- Holds a drone's removable leg at the side of the body.
- Datum: y outward from the body's centre plane, z up from the ground. The leg's axis starts at (220, 23.5) and leans inward, 30° from vertical; s is the distance along it.
- Two frame posts stand fore and aft, 48 mm apart. M4 screws come through each at y = 93, z = 261 and 288.
- Leg: a 25.9 mm spigot from s = 227, where its flange bears, to 266. A 4.1 mm slot runs fore and aft across its tip, from s = 260.5 up, to stop it turning.
- A hand collar with M35 × 1.5 inside draws the flange home. It is 40 mm across; when tight it reaches up to s = 257, with its thread from s = 239 to 254.
- Room: the battery's rail at y = 71.6; floor plate, top at z = 246.5, cut away 41 mm wide for the leg; side panel's inner face at y = 98, open 41 mm wide up to z = 267.
- Load: 753 N upward at the foot of the axis.
- 300 a year.

A straight frame must hold a leaning leg, so one piece combines both directions. The spigot is turned and threaded on the leg's axis; the head is milled from both sides to the body's lines. 6061-T6, anodised, is strong enough.

The head is 48 mm wide and fits between the posts. The landing load acts 127 mm outside the screws: 753 × 0.127 is 96 N m. Over 27 mm of screw spacing and two posts, each M4 screw takes about 1.8 kN across, and the head's side faces bear flat on the posts.

Where it shows through floor and panel the head narrows to 36 mm. The 26 mm bore guides the leg's spigot over 39 mm, so the spigot carries the bending and the collar only pulls. The M35 × 1.5 thread runs from s = 239 to 255, with a relief before it so that the collar starts easily.

A cross hole of 3.98 mm near the bore's end takes a pressed 4 mm dowel, which fits the leg's slot.

The model, in FreeCAD:

```python
"""Leg socket, drawn in the leg's own frame: z is s along the leg's axis, x runs fore and aft, y points inward, square to the axis."""

import math
import FreeCAD as App
import Part
from FreeCAD import Vector

TUBE_BORE = 26
PLATE_T = 3
PANEL_T = 2
BELLY_Z = 243.5
FLOOR_Z = BELLY_Z + PLATE_T
HALF_W = 100  # half the body's width
INNER_W = HALF_W - PANEL_T
PITCH = {2: 0.4, 2.5: 0.45, 3: 0.5, 4: 0.7, 6: 1}  # ISO coarse threads
LOCK_D, LOCK_PITCH = 35, 1.5  # M35 x 1.5
POST = (12, 10)
POST_X = 30
POST_Y = INNER_W - POST[1] / 2
TRACK = 440
LEG_LEAN = 30
FOOT_D = 47
SKID_Z = FOOT_D / 2
LEG_TOP = 224
LEG_FLANGE = 3
PLUG_TOP = 266
LEG_KEY_Z, LEG_KEY_D, LEG_KEY_GRIP, SOCKET_SHOULDER, SOCKET_MIDDLE, SOCKET_THREAD = 263, 4, 0.02, 259, 18, (239, 255)
SOCKET_W, SOCKET_INNER, SOCKET_TOP, SOCKET_NOSE, SOCKET_BOLTS = 2 * POST_X - POST[0], 72, 294, (103, 263.5), (261, 288)
X = Vector(1, 0, 0)
SIDES = (-1, 1)


def sin(degrees):
    return math.sin(math.radians(degrees))


def cos(degrees):
    return math.cos(math.radians(degrees))


def tan(degrees):
    return math.tan(math.radians(degrees))


def prism(points, half):
    """A polygon, given as (y, z), extruded half each way along x."""
    corners = [Vector(-half, y, z) for y, z in points]
    return Part.Face(Part.makePolygon(corners + corners[:1])).extrude(X * (2 * half))


def spin(profile):
    """Revolves a half section, given as (radius, place along the axis)."""
    corners = [Vector(r, 0, z) for r, z in profile]
    face = Part.Face(Part.makePolygon(corners + corners[:1]))
    return face.revolve(Vector(0, 0, 0), Vector(0, 0, 1), 360)


def bore(d, depth, way, points):
    """Holes into a face that looks along way."""
    return [Part.makeCylinder(d / 2, depth, Vector(*p), way * -1) for p in points]


def tapped(d, depth, way, points):
    """Blind threads, with the tap drill's run-on."""
    return bore(d, depth, way, points) + bore(d - PITCH[d], depth + 2 * PITCH[d], way, points)


LEG = App.Placement(Vector(0, -TRACK / 2, SKID_Z), App.Rotation(X, -LEG_LEAN))
LOCK_CORE = (LOCK_D - LOCK_PITCH) / 2
FLANGE_TOP = LEG_TOP + LEG_FLANGE


def in_leg(y, z):
    """A point of the body's right side, y from its middle, as y and z of the leg."""
    p = LEG.inverse().multVec(Vector(0, -y, z))
    return p.y, p.z


def socket_head(wings):
    """The head's outline as seen along x: its middle shows through the side panel, its wings stand between two posts."""
    top = [in_leg(INNER_W, SOCKET_TOP), in_leg(87, SOCKET_TOP), in_leg(SOCKET_INNER, 260)]
    if wings:
        rise = SOCKET_SHOULDER * cos(LEG_LEAN) + SKID_Z
        axis_y = TRACK / 2 - SOCKET_SHOULDER * sin(LEG_LEAN)
        return [*top, in_leg(SOCKET_INNER, FLOOR_Z), in_leg(axis_y + (FLOOR_Z - rise) / tan(LEG_LEAN), FLOOR_Z), in_leg(INNER_W, rise + (INNER_W - axis_y) * tan(LEG_LEAN))]
    return [*top, in_leg(SOCKET_INNER, BELLY_Z + 0.7), (LOCK_D / 2, SOCKET_SHOULDER), (-LOCK_D / 2, SOCKET_SHOULDER), in_leg(SOCKET_NOSE[0], 261.2), in_leg(*SOCKET_NOSE), in_leg(INNER_W, SOCKET_NOSE[1])]


SOCKET_SPIGOT = [(LOCK_CORE - 0.25, FLANGE_TOP), (LOCK_CORE - 0.25, SOCKET_THREAD[0]), (LOCK_D / 2, SOCKET_THREAD[0] + 1), (LOCK_D / 2, SOCKET_SHOULDER)]
SOCKET_BORE = [(TUBE_BORE / 2 + 0.6, FLANGE_TOP), (TUBE_BORE / 2, FLANGE_TOP + 0.6), (TUBE_BORE / 2, PLUG_TOP + 1)]


def make_leg_socket():
    points = socket_head(False)
    middle = prism(points, SOCKET_MIDDLE)
    # the inside corner above the nose
    corner = Vector(0, *points[8])
    middle = middle.makeFillet(3.3, [e for e in middle.Edges if e.CenterOfMass.distanceToPoint(corner) < 0.01])
    wings = prism(socket_head(True), SOCKET_W / 2)
    spigot = spin([(0, FLANGE_TOP), *SOCKET_SPIGOT, (0, SOCKET_SHOULDER)])
    socket = middle.fuse(wings).removeSplitter().fuse(spigot).removeSplitter()

    holes = [spin([(0, FLANGE_TOP), *SOCKET_BORE, (0, PLUG_TOP + 1)])]
    holes += bore(LEG_KEY_D - LEG_KEY_GRIP, SOCKET_W, X, [(SOCKET_W / 2, 0, LEG_KEY_Z)])
    for side in SIDES:
        holes += tapped(4, 8, X * side, [(side * SOCKET_W / 2, *in_leg(POST_Y, z)) for z in SOCKET_BOLTS])
    for hole in holes:
        socket = socket.cut(hole)
    return socket.removeSplitter()


result = make_leg_socket()
Part.show(result)
```
